We need a removable lid over the battery opening in the sloping back of an outdoor robot, 50 a year. Measure down the slope from its top edge, and sideways from the middle. Fixed 2 mm panels end at 45 mm above the opening and begin again at 313 mm below it; side trims stand at ±205 mm. The lid rests on bosses 2 mm below the surrounding surface, with M4 threads at ±196 mm sideways and 70, 180 and 290 mm down. Foam strips beside them and lip seals at both ends press up from below. The trims are printed plastic, so their threads may be some tenths of a millimetre out. Visitors may lean on the lid with 100 N, and the span between its supports is 380 mm.

A flat sheet is enough, with an aluminium angle bonded under each end. The bosses lie 2 mm down, so 2 mm aluminium 5052 ends flush with its neighbours. It is laser-cut and painted, without a fold.

At 266 x 409 mm it leaves 1 mm to the panels at both ends and 0.5 mm to each trim. Six holes of 5.5 mm give the M4 screws 0.75 mm of play each way, which takes up the printed trims' errors.

For a hand in the middle I count a plain sheet as a simple strip: 100 N over 380 mm gives 9.5 N m, and 54 MPa, far below yield, but it would sag about 9 mm. Under a hand at the middle of an end it would also twist, and sag about 18 mm there. The lip seals under the ends are only 2 mm high, so a plain sheet could push them off their panels. An aluminium angle of 20 x 20 x 2 mm, 350 mm long, is therefore bonded across the underside 15 mm in from each end, clear of bosses, foam strips and lip seals. One angle alone carries the 100 N at about 50 MPa and sags 0.6 mm; with the give of the sheet beyond it, the lid's end sags about 1 mm, half the seals' height. In the middle, where 196 mm of bare sheet lies between the angles, the lid sags about 2 mm and springs back. The angles are glued with epoxy to bare metal, which is masked when the sheet is painted. Nothing is wired to it, so it comes away whole when the battery is changed.

CAD program (build123d, mm):

```python
"""Rear hatch. A flat lid over the battery's way, with an angle bonded under each end and nothing wired to it.

Drawn in its place on the robot: x runs from the nose rearward, y to the robot's right, z up from the ground.
The slope's top edge, taken as a sharp corner, lies at x = 563, z = 576.5.
"""

from math import cos, radians, sin
from build123d import *

SHEET = 2
CLEAR = {3: 3.4, 4: 4.5, 5: 5.5, 6: 6.6, 8: 9, 10: 11}
HOOD_Z = 366
HOOD_ANGLE = 20.5
APEX_X = 563
BACK_ANGLE = 43
TRIM_IN = 205
DECK_END = 45
GAP = 0.5
HATCH_END = 312
LEDGE_SCREW_V = (70, 180, 290, 335, 383)
STIFFENER, STIFFENER_L, STIFFENER_IN = 20, 350, 15  # aluminium angles: leg, length, and distance from the lid's ends
Z = Vector(0, 0, 1)
SIDES = (-1, 1)  # left, right
DOWN = (Align.CENTER, Align.CENTER, Align.MAX)
CUT = Mode.SUBTRACT


def line(x, z, angle, off=0):
    return x - off * sin(radians(angle)), z + off * cos(radians(angle)), angle


def along(a, distance):
    return a[0] + distance * cos(radians(a[2])), a[1] + distance * sin(radians(a[2]))


def meet(a, b):
    turn = radians(b[2])
    return along(a, ((b[0] - a[0]) * sin(turn) - (b[1] - a[1]) * cos(turn)) / sin(radians(b[2] - a[2])))


def upright(x):
    return x, 0, 90


def hood_line(off=0):
    return line(0, HOOD_Z, HOOD_ANGLE, off)


def back_line(off=0):
    return line(*meet(hood_line(), upright(APEX_X)), -BACK_ANGLE, off)


def on_line(a, distance=0, y=0):
    """A place on a line of the side view, with x along it and z square to it."""
    x, z = along(a, distance)
    return Location((x, y, z), (0, -a[2], 0))


def at(x, y, z, axis=Z):
    """A place whose z points along axis: out of the work, for a hole or a screw."""
    return Plane((x, y, z), z_dir=axis).location


def rounded(w, h, r, x=0, y=0):
    """A rectangle with round corners, or a slot."""
    with BuildSketch() as sketch:
        with Locations((x, y)):
            if 2 * r == min(w, h):
                SlotOverall(max(w, h), min(w, h), 90 * (h > w))
            elif r:
                RectangleRounded(w, h, r)
            else:
                Rectangle(w, h)
    return sketch.sketch


def prism(sketch, plane, start, end, mode=Mode.ADD):
    extrude(plane.offset(start) * sketch, end - start, dir=plane.z_dir, mode=mode)


def bosses(places, d, depth, mode=Mode.ADD):
    with Locations(*places):
        Cylinder(d / 2, depth, align=DOWN, mode=mode)


def holes(places, d, depth):
    bosses(places, d, depth, CUT)


BACK = on_line(back_line())
LEDGE_SCREWS = [BACK * at(v, s * (TRIM_IN - 9), 0) for s in SIDES for v in LEDGE_SCREW_V]
HATCH_SCREWS, TAIL_SCREWS = ([p for p, v in zip(LEDGE_SCREWS, 2 * LEDGE_SCREW_V) if (v < HATCH_END) == hatch] for hatch in (True, False))

with BuildPart() as part:
    prism(rounded(HATCH_END - DECK_END - 2 * GAP, 2 * (TRIM_IN - GAP), 1, (HATCH_END + DECK_END) / 2 + GAP), Plane(BACK), -SHEET, 0)
    holes(HATCH_SCREWS, CLEAR[5], SHEET)
    for end, s in ((DECK_END + 2 * GAP, 1), (HATCH_END, -1)):  # a bonded angle under each end keeps a hand's push off the lip seals
        for width, depth in ((STIFFENER, SHEET), (SHEET, STIFFENER)):
            prism(rounded(width, STIFFENER_L, 0, end + s * (STIFFENER_IN + width / 2)), Plane(BACK), -SHEET - depth, -SHEET)

result = part.part
```
